- A barrier between a soft lithium pouch and the frame and electronics above it, in a small toy aircraft. It is also the ceiling that the pouch slides along.
- Heights are from the axle; y runs from the middle toward the tail.
- Above: a flat nylon frame with its underside at -3.3 mm, 21.6 mm square, with a window of 13.6 × 16 mm in the middle.
- Below: the pouch is 17 mm wide and lies from y = -13 to 14. It slides in from the tail under a deck whose underside is at -3.85 mm and which starts at y = 14.4. No edge may catch it.
- A swollen pouch may press on it lightly.
- Free length: from y = -16.4 to 14.3.
- 100,000 a year, applied by hand.

The deck sets the thickness. A 0.5 mm sheet under the frame ends at -3.8 mm, 0.05 mm above the deck's underside, so the pouch meets no step on its way in. The adhesive counts in that thickness: sheet and adhesive together may be 0.55 mm at most, or the film's edge stands below the deck.

PET insulates, is smooth and comes on a roll with adhesive, which leaves the bench one peel-and-stick step. The tail end has only 0.3 mm to spare (14.3 − 14), too little to place by eye, so the frame lies in a nest with a stop for the film's tail edge at y = 14. The film is cut on a steel-rule die, cheap to make for a plain outline.

At 18 × 28 mm it is 1 mm wider than the pouch and covers it from end to end. It bridges the frame's window and runs 3.2 mm past the frame at nose and tail. A thin tape would sag there into the pouch's path, while half a millimetre of PET stays flat. The corners have a 2 mm radius, so they don't lift or scratch the foil.

CAD program (CadQuery, mm):

```python
"""Insulator. Its underside is z = 0, which lies 3.8 mm below the axle; y is the brief's."""

import cadquery as cq

FILM, FILM_T, FILM_CORNER_R = (18, 28), 0.5, 2  # the flat roof of the cell's bay


def insulator_outline():
    return cq.Sketch().rect(*FILM).vertices().fillet(FILM_CORNER_R).reset()


film = cq.Workplane("XY").placeSketch(insulator_outline()).extrude(FILM_T)

result = film
```
